- Sets the preload of two bearings on a robot's tool shaft: 0.02 mm, in every wrist built.
- Lies above the outer ring of a thin bearing, 30 × 42 × 7, in the same 42 mm bore.
- Above it the casing has a shoulder that is open to 36 mm. The space between ring and shoulder is nominally 2 mm and varies with each set of parts.
- Axial load: about 200 N.
- Stands still, in gear oil.
- 500 a year, each fitted to its own wrist.

The heights of casing, cap, shaft and bearings add up to more spread than 0.02 mm. One piece therefore has to be made to measure, and a flat ring is the easiest to grind. It is bored and parted from 303 bar, then ground to the gap that its wrist measures with the play of both bearings taken up, plus 0.02 mm for the preload: nominally 2 mm.

The outside is 41.8 mm, so it drops into the 42 mm bore without sticking. The bore is 38 mm: it bears on the outer ring only and stays well clear of the balls and the turning inner ring.

The face left is 238 mm², so 200 N presses with under 1 MPa and the ground thickness lasts.

The model, in CadQuery:

```python
"""Bearing shim."""

import cadquery as cq

TOP_BEARING = (30, 42, 7)
SHIM_T = 2


def make_ring(bore, outside, length):
    return cq.Workplane("XY").circle(outside / 2).circle(bore / 2).extrude(length)


result = make_ring(TOP_BEARING[1] - 4, TOP_BEARING[1] - 0.2, SHIM_T)
```
